A microscope's arm reaches forward from the tower, with the nosepiece below it and illuminator, head and lamphouse above. Datum in mm: optical axis x 0, y 0; bench z 0.
- Tower: face y 200, 6.6 holes at x ±56, z 238 and 325.
- Nosepiece support: top face z 322, M4 threads at (±19, 24) and (0, 40). M4 x 16 screws go in from above.
- Illuminator: underside z 345, 6.6 holes at x ±24, y 100 and 155.
- Both must be shifted slightly to line up the optics.
- Keep a 22 mm light path open.
- An analyser slider, 3 thick and 29.6 wide, crosses along x just under z 345. Its end shoulders are 86.6 apart and must stop it after about 26 mm. It stays where it is put.
- Idle objectives swing back to y 104 at z 252.
- A sheet steel band covers the tower's face below the arm: x ±68, front at y 149, top edge at z 224.1. The arm must stay clear of it.
- Allow 100 N for everything carried.
- Yearly need: 400.

Two flat faces, z 322 and z 345, set the optics, so the front of the arm is a solid tongue 23 mm thick between them. Behind it the arm is hollow, with walls of roughly 5 to 7 mm. I sand-cast it in A356, since 400 a year would not repay a die, and machine the joint faces.

The cavity is open towards the tower, so its core is well supported. Solid ribs along its corners hold 14 mm deep M6 threads for the tower bolts. With all 100 N at the optical axis, the upper pair pulls about 100 × 200 / 87 = 230 N, which is little for two M6 threads. The 11 mm roof takes the illuminator bolts.

The nosepiece screws sit in 15 mm deep counterbores, which leave 8 mm under their heads. Their 4.5 mm holes allow the shift for alignment.

The analyser runs in a slot 3.2 mm deep. The tongue is about 60 mm wide there, so the slider's shoulders meet its sides after 26 mm. A felt plug in the slot's floor brakes the slider.

CAD program (CadQuery, mm):

```python
"""Arm. Arm, nosepiece and illuminator are lined up in their clearance holes before the bolts are tightened."""

from math import radians, tan
import cadquery as cq

FELT_SEAT = 3.5
ANALYSER_FELT = (20, 12.7)
HALF = 69
BACK = 200
BAND_FRONT = 149
BAND_HIGH = 225
ARM_TOP = 345
ARM_UNDER = 322
ARM_BOLTS = [(x, z) for x in (-56, 56) for z in (238, 325)]
NOSE_SCREWS = [(-19, 24), (19, 24), (0, 40)]
EPI_BOLTS = [(x, y) for x in (-24, 24) for y in (100, 155)]


def mirrored(*points):
    """A right half outline and its mirror image."""
    return [*points, *[(-u, v) for u, v in points[::-1] if u]]


def arm_body():
    length = BACK + 2 + 34
    points = mirrored((HALF - 1, BAND_HIGH), (HALF - 1, 340), (48, 342.5), (45, 351))
    section = cq.Wire.makePolygon([cq.Vector(u, v, 0) for u, v in points], close=True)
    section = section.fillet2D(5, [v for v in section.Vertices() if round(v.Y, 3) == 340])
    front = section.offset2D(-length * tan(radians(1)), "intersection")[0]
    front = front.translate(cq.Vector(0, 0, length))
    body = cq.Solid.makeLoft([section, front], True)
    body = body.moved(cq.Location(cq.Plane.named("XZ", (0, BACK + 2, 0))))

    plan = (
        cq.Workplane("XY", origin=(0, 0, 200))
        .polyline(mirrored((29, -30), (31, 52), (HALF + 5, 86), (HALF + 5, BACK + 9)))
        .close()
        .extrude(160)
        .edges("|Z")
        .edges("<Y")
        .fillet(6)
    )
    under = (
        cq.Workplane("YZ")
        .polyline([(-31, 200), (BAND_FRONT + 19, 200), (93, 312), (76, 315), (76, ARM_UNDER), (-31, ARM_UNDER)])
        .close()
        .extrude(80, both=True)
        .edges("|X")
        .edges(cq.selectors.NearestToPointSelector((0, 93, 312)))
        .fillet(14)
    )
    return cq.Workplane(obj=body).intersect(plan).cut(under)


def arm_room():
    room = (
        cq.Workplane("YZ")
        .polyline([(BACK + 2, 231), (154, 231), (95, 322), (95, 334), (BACK + 2, 334)])
        .close()
        .extrude(61, both=True)
        .edges("|X")
        .edges("not >Y")
        .fillet(4)
    )
    bosses = (
        cq.Workplane("XZ", origin=(0, BACK + 2, 0))
        .pushPoints([(x * 1.085, z + (4.5 if z > 300 else -4.5)) for x, z in ARM_BOLTS])
        .rect(56 * 0.43, 23)
        .extrude(BACK + 2 - 90)
        .edges("|Y")
        .fillet(5)
    )
    return room.cut(bosses)


limits = cq.Workplane("XY").box(160, BACK + 40, ARM_TOP - 200, centered=False).translate((-80, -40, 200))

result = (
    arm_body()
    .cut(arm_room())
    .intersect(limits)
    .copyWorkplane(cq.Workplane("XY", origin=(0, 0, ARM_TOP)))
    .rect(80, 30)
    .cutBlind(-3.2)  # analyser slot
    .pushPoints([ANALYSER_FELT])
    .hole(4.1, 3.2 + FELT_SEAT)
    .pushPoints([(0, 0)])
    .hole(22, ARM_TOP - ARM_UNDER)
    .pushPoints(NOSE_SCREWS)
    .cboreHole(4.5, 8, 15, ARM_TOP - ARM_UNDER)
    .pushPoints(EPI_BOLTS)
    .cboreHole(5, 6, 12, 15)
    .copyWorkplane(cq.Workplane("ZX", origin=(0, BACK, 0)))
    .pushPoints([(z, x) for x, z in ARM_BOLTS])
    .cboreHole(5, 6, 14, 17)
)
```
